An air-driven valve has a rolling rubber diaphragm, gripped at its middle between a spring cup above and this part below.

All heights are from the underside of the cup's raised hub.
- The cup's flat underside lies 12.5 mm lower. It is flat out to a radius of 51.9 mm, where it bends up.
- The hollow under the hub is about 27 mm across at the top and 30 mm at the bottom.
- The diaphragm is 1.2 mm thick, with a 40 mm hole. It must be squeezed to 1.0 mm, however hard the nuts are tightened.
- The rod is 10 mm. Its M10 nut, 16 mm across flats and 8.4 mm high, supports this part from below.
- Springs press down through the hub with 1.5 kN when the valve is shut, and with 3.5 kN if it sticks fully open.
- The chamber's floor lies 16.5 mm below the datum.
- Dry compressed air, up to 6 bar.
- 1,000 a year.

To fix the rubber's squeeze, the two hubs must meet metal to metal. This plate's hub therefore stands 13.5 mm above its flat, against the cup's 12.5 mm. The 1.0 mm left between the flats is the rubber's gap, whatever the torque on the nuts.

Mild steel sheet of 2 mm is enough in dry air, with zinc plating. The hub is too deep for one draw, which narrows a blank to about half its width: here a disc of some 106 mm must come down to a hub of 25 mm. A laser-cut disc therefore gets its hub in about four draws, from a wide, shallow dome inward. The rim and the bore are cut afterwards, as drawing shifts them. The hub's wall slopes by about 6° and has generous bends, to suit drawing and to nest in the cup's hollow. Inside there is room for the nut, which carries the springs' push close to the rod.

The disc is 102 mm across. It supports the rubber almost to the cup's bend but ends before it, so the diaphragm can roll upward freely. Its underside is 15.5 mm below the datum, 1 mm clear of the floor.

The part in OpenSCAD (millimetres):

```openscad
// Diaphragm plate. Z = 0 is the nut's upper face, 2 mm below the underside of the cup's hub.

$fn = 240;

RUBBER_GAP = 1;
SHEET_T = 2;
HUB_BORE_R = 5.1;
CUP_FLOOR = -11;
PLATE_HUB = [[HUB_BORE_R, SHEET_T + RUBBER_GAP / 2], [13, SHEET_T + RUBBER_GAP / 2, 5], [14.5, CUP_FLOOR, 5.5]];
PLATE_LINE = [each PLATE_HUB, [51, CUP_FLOOR]];

function xy(p) = [p.x, p.y];
function way(p, q) = (xy(q) - xy(p)) / norm(xy(q) - xy(p));

// The arc that rounds corner p, between its neighbours.
function bend(before, p, after) =
    let (
        a = way(before, p),
        b = way(p, after),
        turn = atan2(cross(a, b), a * b),
        r = p[2] * sign(turn),
        centre = xy(p) - a * r * tan(turn / 2) + r * [-a.y, a.x],
        steps = ceil($fn * abs(turn) / 360)
    )
    [for (i = [0:steps])
        let (t = turn * i / steps)
        centre + r * [a.y * cos(t) + a.x * sin(t), a.y * sin(t) - a.x * cos(t)]];

// A face inside corners [x, y, radius].
module outline(points) {
    n = len(points);
    polygon([for (i = [0:n - 1])
        each len(points[i]) > 2
            ? bend(points[(i + n - 1) % n], points[i], points[(i + 1) % n])
            : [points[i]]]);
}

// The solid that an outline sweeps about Z.
module turned(points) {
    rotate_extrude() outline(points);
}

// The line that runs at a gap to the left of another, with its bends.
function beside(line, gap) =
    let (
        last = len(line) - 1,
        ways = [for (i = [0:last - 1]) way(line[i], line[i + 1])]
    )
    [for (i = [0:last])
        let (
            p = line[i],
            a = ways[max(i - 1, 0)],
            b = ways[min(i, last - 1)],
            shift = [-a.y - b.y, a.x + b.x] * (gap / (1 + a * b))
        )
        [p.x + shift.x, p.y + shift.y, if (len(p) > 2) cross(a, b) > 0 ? p[2] - gap : p[2] + gap]];

upper = beside(PLATE_LINE, -RUBBER_GAP / 2);
lower = beside(PLATE_LINE, -(RUBBER_GAP / 2 + SHEET_T));

turned([each upper, for (i = [len(lower) - 1:-1:0]) lower[i]]);
```
